This is the back half of a drone's tilting camera head, which must keep out rain and dust and clear a yoke whose bridge is 97.5 mm above the tilt axis. From the head's centre, with x to the rear, y along the tilt axis and z up, the front half meets it at x = 0 across 1.5 mm foam squeezed to 1 mm, with 4.2 mm bosses at y = ±43, z = ±46 mm that end at x = 1.5 mm and take 2.2 mm screws; inside, a cradle (y = ±14, z = ±10 mm) and a circuit board (y = ±24, z = 46 mm) rest at x = 34.5 mm. At y = ±55.5 mm stand fixed rings of 59 mm diameter, each with a 3.5 mm deep groove from 53 to 57 mm in diameter and a stop lug that reaches 25.5 mm below the axis and sweeps 24° rearward under 0.2 N m; 200 a year are needed.

The shell is light, curved and full of inward bosses, and only 200 a year are needed. I print it in PA12 powder with a 1.3 mm wall and paint it, which also seals the surface.

The back is 49 mm from the axis and the top 87 mm, so the head swings 10 mm clear of the bridge. Six bosses grow forward from the back wall to x = 34.5 mm for cradle and board.

Four tubes lead the shell's screws in from behind. At the seam each has a 5 mm pilot for the front half's 4.2 mm boss; the room takes up the difference between two printed halves. When the camera looks down, the tubes stand mouth up and can hold rain over 40 mm deep, and the 2.9 mm screw holes at their feet lead into the head. A dry screw would let that water in, so each goes in with a ring of silicone sealant under its head. I take a neutral-cure grade, which doesn't corrode the screws or the circuit board. Whoever opens the head wipes off the old sealant and puts on fresh.

Round each pivot a 1 mm lip, 3.5 mm high, runs in the ring's groove without touching and turns spray away. The opening inside it has a 22 mm radius, widened to 26.5 mm where the lug sweeps. The end of that widening is the tilt stop. The lug's flank leans, so its push has a lever of only about 21.3 mm, and the stop takes 0.2 / 0.0213 = 9.4 N.

A 4.5 mm hole in the back is for a breathing membrane, and a 2 mm one at the bottom drains condensation.

The part in CadQuery (millimetres):

```python
"""Rear shell."""

from math import radians, tan
import cadquery as cq

CENTRE = [(0, 0)]


def corners(x, y):
    return [(x, y), (-x, y), (-x, -y), (x, -y)]


def pair(x, y):
    return [(x, y), (-x, -y)]


def shifted(points, by):
    return [(x + by[0], y + by[1]) for x, y in points]


ST22_PILOT = 1.75
ST22_HEAD = 4.8
DRAFT, PIN_DRAFT = 1, 0.55
VENT_HOLE = 4.5
DRAIN_D = 2
HEAD_DRAIN = (4, 0)
HEAD_MID, HEAD_SIDE = [(49, 44), (36, 71), (12, 86), (0, 87)], [(42, 42), (31, 63), (9, 74), (0, 75)]  # quarter outlines
HEAD_FLAT, HEAD_Y, BOSS_Y, BOSS_D = 39, 50, 54.5, 75
SEAM_GAP = 1
HEAD_SCREWS = corners(43, 46)
HEAD_PILOT = 5
HEAD_FREE = 2.9
HEAD_WALL = 1.3
HEAD_OPENING = 44
RING_D = 59
LIP_D = 56
LIP_T = 1
LIP_H = 3.5
TILT_UP, TILT_DOWN, OVERTRAVEL = 20, 100, 4
LUG_R = 26
LUG_FLANK = 11
LUG_LEAN = 15
CRADLE_X = 34.5
CRADLE_HOLES = corners(14, 10)
GIMBAL_HOLES = pair(24, 0)
GIMBAL_BOARD_Z = 46


def rod(d, z0, z1, at=CENTRE, on="XY"):
    """Round holes from z0 to z1."""
    return cq.Workplane(on).workplane(offset=z0).pushPoints(at).circle(d / 2).extrude(z1 - z0)


def tapered_rod(d, z0, z1, taper, at=CENTRE, on="XY"):
    """Round bosses or holes from z0 to z1; taper narrows them toward z1."""
    height = abs(z1 - z0)
    cone = cq.Solid.makeCone(
        d / 2, d / 2 - height * tan(radians(taper)), height, cq.Vector(0, 0, 0), cq.Vector(0, 0, 1 if z1 > z0 else -1)
    )
    return cq.Workplane(on).workplane(offset=z0).pushPoints(at).eachpoint(lambda loc: cone.moved(loc), True)


def lips(y0, y1):
    """The lips round both pivots, from y0 out to y1."""
    lip = cq.Workplane("XZ").workplane(offset=y0).circle(LIP_D / 2).circle(LIP_D / 2 - LIP_T).extrude(y1 - y0)
    return lip.union(lip.mirror("XZ"))


def behind(x):
    """All the space behind x."""
    return cq.Workplane("YZ").workplane(offset=x).rect(300, 300).extrude(100)


def head_profile(quarter, y, inset):
    a, b, c, d = [(x * (1 - inset / quarter[0][0]), z * (1 - inset / quarter[-1][1])) for x, z in quarter]
    return (
        cq.Workplane("XZ")
        .workplane(offset=y)
        .moveTo(a[0], a[1])
        .threePointArc((b[0], b[1]), (c[0], c[1]))
        .lineTo(0, d[1])
        .lineTo(-c[0], c[1])
        .threePointArc((-b[0], b[1]), (-a[0], a[1]))
        .lineTo(-a[0], -a[1])
        .threePointArc((-b[0], -b[1]), (-c[0], -c[1]))
        .lineTo(0, -d[1])
        .lineTo(c[0], -c[1])
        .threePointArc((b[0], -b[1]), (a[0], -a[1]))
        .close()
        .val()
    )


def side_draft(y):
    lean = HEAD_Y * tan(radians(DRAFT * 0.75))
    points = [(0, y), (-HEAD_Y, y - lean), (-HEAD_Y, lean - y), (0, -y), (HEAD_Y, lean - y), (HEAD_Y, y - lean)]
    return cq.Workplane("XY").workplane(offset=-100).polyline(points).close().extrude(200)


def head_skin(inset=0):
    flat, side = HEAD_FLAT - 0.4 * inset, HEAD_Y + 0.5 - 0.4 * inset
    sections = [(HEAD_SIDE, -side), (HEAD_MID, -flat), (HEAD_MID, flat), (HEAD_SIDE, side)]
    body = cq.Solid.makeLoft([head_profile(quarter, y, inset) for quarter, y in sections], True)
    skin = cq.Workplane(obj=body).intersect(side_draft(HEAD_Y - inset))
    for way in (1, -1):
        skin = skin.union(tapered_rod(BOSS_D + 2 - 2 * inset, way * (HEAD_Y - 3), way * (BOSS_Y + 1), 20, on="XZ"))
    return skin.intersect(side_draft(BOSS_Y - inset))


def head_opening():
    """The hole at each pivot, widened where the pivot ring's lug runs."""
    ends = (180 + LUG_LEAN - TILT_DOWN - OVERTRAVEL, TILT_UP + OVERTRAVEL - LUG_LEAN)
    opening = cq.Workplane("XZ").circle(LUG_R + 0.5).extrude(BOSS_Y + 5, both=True)
    for angle in ends:
        opening = opening.cut(
            cq.Workplane("XZ")
            .transformed(rotate=(0, 0, angle))
            .center(LUG_FLANK + RING_D / 2, 0)
            .rect(RING_D, RING_D)
            .extrude(BOSS_Y + 10, both=True)
        )
    return opening.union(cq.Workplane("XZ").circle(HEAD_OPENING / 2).extrude(BOSS_Y + 5, both=True))


def head_half():
    """The bare shell behind the seam."""
    return (
        head_skin()
        .cut(head_skin(HEAD_WALL))
        .union(lips(BOSS_Y - 1, BOSS_Y + 1))
        .intersect(behind(SEAM_GAP / 2))
        .union(lips(BOSS_Y, BOSS_Y + LIP_H).intersect(behind(0)))  # the halves of each lip meet across the gasket
        .cut(head_opening())
    )


FACE_X = -HEAD_MID[0][0]
REAR_BOSSES = CRADLE_HOLES + shifted(GIMBAL_HOLES, (0, GIMBAL_BOARD_Z))

screw_bosses = tapered_rod(ST22_HEAD + 2 * HEAD_WALL, SEAM_GAP / 2 + 0.1, -FACE_X, -DRAFT, HEAD_SCREWS, "YZ")
rear_bosses = tapered_rod(5.2, -FACE_X, CRADLE_X, DRAFT, REAR_BOSSES, "YZ")
mid_skin = head_skin(HEAD_WALL / 2)

result = (
    head_half()
    .union(mid_skin.intersect(screw_bosses))
    .union(mid_skin.intersect(rear_bosses))
    .cut(tapered_rod(ST22_HEAD, 3, -FACE_X, -DRAFT, HEAD_SCREWS, "YZ"))
    .cut(rod(HEAD_PILOT, 0, 1.5, HEAD_SCREWS, "YZ"))  # pilots for the front shell's bosses
    .cut(rod(HEAD_FREE, 0, 3, HEAD_SCREWS, "YZ"))  # sealed with silicone under the screws' heads
    .cut(tapered_rod(ST22_PILOT + 0.1, CRADLE_X, CRADLE_X + 9, PIN_DRAFT, REAR_BOSSES, "YZ"))
    .cut(rod(VENT_HOLE, CRADLE_X, -FACE_X, on="YZ"))
    .cut(rod(DRAIN_D, -HEAD_MID[-1][1], 0, [HEAD_DRAIN]))  # lets out what condenses in the head
)
```
